This is the middle length of an air bellows that bends a finger from its back. Three clips hold it, each gripping an 8 mm neck over 7 mm. Along the axis the clips are 22 mm apart, and at rest each is turned 29 degrees from the one before.

At the rear end it receives a tube end 7 mm across and 5.5 mm long. At the front end it must enter a socket of the same size. Both joints are welded and lie inside a clip. The supporting cloth is 11.5 mm under the axis, and the finger is 18 mm wide.

From rest the joint opens by 52 degrees and closes by 12, about a line 13.25 mm under the axis. Air is at -80 to +100 kPa. Fully open, it should still pull with 5.5 N. Expect 110,000 cycles a year; 150,000 pieces are needed a year.

A thin, airtight, hollow shape with folds calls for blow moulding. I choose LDPE for its price and because it blows easily to 0.4 mm in the folds; the necks stay at 0.45 mm.

Each span between clips has four folds, 17 mm over the crests and 10 mm in the valleys. The air's mean area is 127 mm², so vacuum pulls with 10.1 N. The crests clear the cloth by 3 mm.

The piece is blown with its 58 degree curl, so it rests unstrained at a pitch of 3.6 mm. Opening shuts each fold by 13.25 x 0.91 / 8 = 1.5 mm, to 2.1 mm. Crests rounded to 0.75 mm would touch at 1.5 mm.

At an estimated 2.1 N/mm the folds take 3.2 N, which leaves 7 N. Common LDPE may be three times as stiff and leave almost nothing, so pull and life must be tested first.

One end is bored to 7 mm as a socket. The other steps down to a 7 mm spigot with a shoulder that sets its depth.

The part in CadQuery (millimetres):

```python
"""Mid bellows."""

import math
import cadquery as cq

CREST_D, NECK_D, NECK_L, FOLDS = 17, 8, 7.5, 4
VALLEY_D, SKIN, NECK_SKIN = 10, 0.4, 0.45  # the blow thins the folds; necks and inlet stay thicker
CREST_R, VALLEY_R = 0.75, 0.3  # a fold is hollow to its crest: it shuts to 1.5 mm, and a straight digit asks for 1.9
LAP_D, LAP_L, LAP_BORE = 7, 5.5, 5.5
GROUPS, BEND, LENGTH = 2, 29, 14.5  # the folds between two clips; bend is toward the palm


def shift(y):
    return cq.Location((0, y, 0))


def turn(angle):
    return cq.Location((0, 0, 0), (1, 0, 0), angle)


def arc(length, bend):
    """The move along +Y that turns toward -Z by bend over length."""
    half = math.radians(bend) / 2
    return turn(-bend / 2) * shift(length * math.sin(half) / half) * turn(-bend / 2)


def along(share):
    """From the middle of a neck to a place on the axis of the folds that follow it."""
    return shift(NECK_L / 2) * arc(share * LENGTH, share * BEND)


def stations():
    """The middles of the necks, on the bellows' axis."""
    places = [cq.Location()]
    for _ in range(GROUPS):
        places.append(places[-1] * along(1) * shift(NECK_L / 2))
    return places


def flank_angle():
    """Between the axis and the tangent from a crest's round to a valley's, in radians."""
    depth, run = (CREST_D - VALLEY_D) / 2 - CREST_R - VALLEY_R, LENGTH / FOLDS / 2
    return math.atan2(run, -depth) - math.acos((CREST_R + VALLEY_R) / math.hypot(depth, run))


def neck_outline(k, wall):
    """Radius and height of the k-th neck. The first is a socket, the last a spigot."""
    edge, rim = NECK_L / 2 - VALLEY_R, LAP_L / 2
    outline = [(NECK_D, -edge), (NECK_D, edge)]
    if k == 0:
        outline = [(NECK_D, wall - rim), (NECK_D, edge)]
    if k == GROUPS:
        outline = [(NECK_D, -edge), (NECK_D, -rim - wall), (LAP_D, -rim - 0.3 * wall), (LAP_D, rim - 0.8), (LAP_D - 0.5 + wall / 2, rim - wall)]
    return [(d / 2 - wall, y) for d, y in outline]


def round_point(corner, wall, angle):
    """A point on the round between a neck and its flank, by the angle from the neck."""
    radius = VALLEY_R + wall
    return corner[0] + radius * (1 - math.cos(angle)), corner[1] + radius * math.sin(angle)


def neck_section(k, wall):
    """The ends of a neck's profile, and the profile drawn from the axis."""
    outline, angle = neck_outline(k, wall), flank_angle()
    first, last = outline[0], outline[-1]
    start = round_point(first, wall, -angle) if k > 0 else first
    end = round_point(last, wall, angle) if k < GROUPS else last
    section = cq.Workplane("XY").moveTo(0, start[1]).lineTo(*start)
    if k > 0:
        section = section.threePointArc(round_point(first, wall, -angle / 2), first)
    for r, y in outline[1:]:
        section = section.lineTo(r, y)
    if k < GROUPS:
        section = section.threePointArc(round_point(last, wall, angle / 2), end)
    return start, end, section


def fold_section(is_crest, skin):
    """The ends of a crest's or valley's profile, and the profile drawn from the axis."""
    if is_crest:
        centre, radius = CREST_D / 2 - CREST_R, CREST_R - skin
    else:
        centre, radius = VALLEY_D / 2 + VALLEY_R, -VALLEY_R - skin
    r, h = centre + radius * math.cos(flank_angle()), abs(radius) * math.sin(flank_angle())
    section = cq.Workplane("XY").moveTo(0, -h).lineTo(r, -h).threePointArc((centre + radius, 0), (r, h))
    return (r, -h), (r, h), section


def bellows_profile(inside):
    """The necks, crests and valleys from end to end, each as its place and its section."""
    skin, wall, profile = SKIN * inside, NECK_SKIN * inside, []
    for k, neck in enumerate(stations()):
        profile.append((neck, neck_section(k, wall)))
        if k < GROUPS:
            profile += [(neck * along(n / FOLDS / 2), fold_section(n % 2 == 1, skin)) for n in range(1, 2 * FOLDS)]
    return profile


def in_mould():
    """A length lies with its chord along Y, the way that the parison enters."""
    _, y, z = stations()[-1].toTuple()[0]
    return turn(math.degrees(math.atan2(-z, y + LAP_L / 2)))


def bellows_body(inside=False):
    """A length's outside, or the air in it: each neck and round is turned about its own place, and straight flanks join them."""
    faces, rims = [], []
    for place, (start, end, section) in bellows_profile(inside):
        place = in_mould() * place
        ring = section.lineTo(0, end[1]).close().revolve(360, (0, 0, 0), (0, 1, 0))
        faces += [face.moved(place) for face in ring.faces("not(<Y or >Y)").vals()]
        rims += [cq.Edge.makeCircle(r).moved(place * shift(y) * turn(90)) for r, y in (start, end)]
    flanks = [cq.Face.makeRuledSurface(a, b) for a, b in zip(rims[1::2], rims[2::2])]
    ends = [cq.Face.makeFromWires(cq.Wire.assembleEdges([rim])) for rim in (rims[0], rims[-1])]
    shell = cq.Shell.makeShell(faces + flanks + ends)
    return cq.Workplane(obj=cq.Solid.makeSolid(shell))


skin, air = bellows_body(), bellows_body(inside=True)

# The open ends
socket = cq.Workplane("XZ", origin=(0, -LAP_L / 2, 0)).circle(LAP_D / 2).extrude(-2 * NECK_SKIN)
spigot = cq.Workplane("XZ", origin=(0, LAP_L / 2, 0)).circle(LAP_BORE / 2).extrude(2 * NECK_SKIN)

result = (
    skin.cut(air)
    .cut(cq.Workplane(obj=socket.val().moved(in_mould())))
    .cut(cq.Workplane(obj=spigot.val().moved(in_mould() * stations()[-1])))
)
```
